- Last gear of a servo gearhead: takes torque from a layshaft and turns the output shaft at 1/2.5 of its speed.
- Driving pinion: 20 teeth, module 0.5, 20° pressure angle, on 17.5 mm centres. Measured from the shaft's shoulder, its teeth run from 0.25 mm ahead to 14.9 mm behind.
- Output shaft: seat 9.97 mm, shoulder 15 mm across; a key 3 × 3 × 8 mm, centred 5 mm behind the shoulder, stands 1.2 mm above the seat. A 1 mm circlip, in a groove that begins 10 mm behind the shoulder, keeps the wheel on its seat.
- Another gear turns 14.9 mm behind the shoulder.
- 1.1 N m at stall, often reversing; 200 rpm; little backlash wanted.
- Runs in grease.
- Quantity: 3,000 a year.

A ratio of 2.5 from 20 teeth asks for 50, and 0.5 × (20 + 50) / 2 gives the 17.5 mm centres without any profile shift.

Stall puts 1.1 N m / 12.5 mm = 88 N on the teeth. With a face of 10 mm the root stress is about 88 / (10 × 0.5 × 0.4) = 44 MPa. The torque reverses and wears both flanks, so the wheel is 42CrMo4, hobbed and hardened. The bore is ground afterwards to remove distortion.

The 10 mm face also covers the whole 8 mm key. A broached keyway, 3 mm wide and 1.4 mm deep, leaves more than 5 mm of steel below the tooth roots. The key's flank carries 220 N over about 1.2 × 5 mm, or 37 MPa.

Teeth are thinned by 0.04 mm, enough to run freely with little lost motion. At 26 mm across, a plain disc needs no lightening.

The model, in CadQuery:

```python
"""Output wheel."""

from math import acos, cos, degrees, pi, radians, sin, tan
import cadquery as cq

EDGE = 0.3
MODULE, PRESSURE_ANGLE, BACKLASH = 0.5, 20, 0.04
OUTPUT_TEETH = 50
OUTPUT_FACE = 10
OUTPUT_BORE = 10
KEY = 3
KEYWAY = 1.4


def polar(radius, angle):
    return radius * cos(radians(angle)), radius * sin(radians(angle))


def tip_diameter(teeth, shift=0):
    return MODULE * (teeth + 2 + 2 * shift)


def tooth_gaps(teeth, face, shift=0):
    """The gaps between involute teeth, face long; a tooth lies on +x."""
    pressure = radians(PRESSURE_ANGLE)
    pitch_r = MODULE * teeth / 2
    base_r, root_r, out_r = pitch_r * cos(pressure), pitch_r + MODULE * (shift - 1.25), tip_diameter(teeth, shift) / 2 + 0.05
    half_tooth = (MODULE * (pi / 2 + 2 * shift * tan(pressure)) - BACKLASH) / (2 * pitch_r) + tan(pressure) - pressure

    def flank(r, side):
        roll = acos(min(base_r / r, 1))
        root_fillet = 0.2 * MODULE / r if r == root_r else 0
        return polar(r, side * degrees(pi / teeth - half_tooth + tan(roll) - roll - root_fillet))

    radii = [root_r + (out_r - root_r) * k / 5 for k in range(6)]
    upper, lower = ([flank(r, side) for r in radii] for side in (1, -1))
    gap = (
        cq.Workplane("XY")
        .moveTo(*upper[0])
        .spline(upper[1:], includeCurrent=True)
        .threePointArc((out_r, 0), lower[-1])
        .spline(lower[-2::-1], includeCurrent=True)
        .threePointArc((root_r, 0), upper[0])
        .close()
        .extrude(face)
        .val()
    )
    return (
        cq.Workplane("XY")
        .polarArray(0, 180 / teeth, 360, teeth)
        .eachpoint(lambda loc: gap.moved(loc))
    )


wheel = (
    cq.Workplane("XY")
    .circle(tip_diameter(OUTPUT_TEETH) / 2)
    .circle(OUTPUT_BORE / 2)
    .extrude(OUTPUT_FACE)
    .edges("%CIRCLE")
    .chamfer(EDGE)
)
wheel = wheel.cut(tooth_gaps(OUTPUT_TEETH, OUTPUT_FACE))
keyway = cq.Workplane("XY").box(OUTPUT_BORE / 2 + KEYWAY, KEY, OUTPUT_FACE, centered=(False, True, False))

result = wheel.cut(keyway)
```
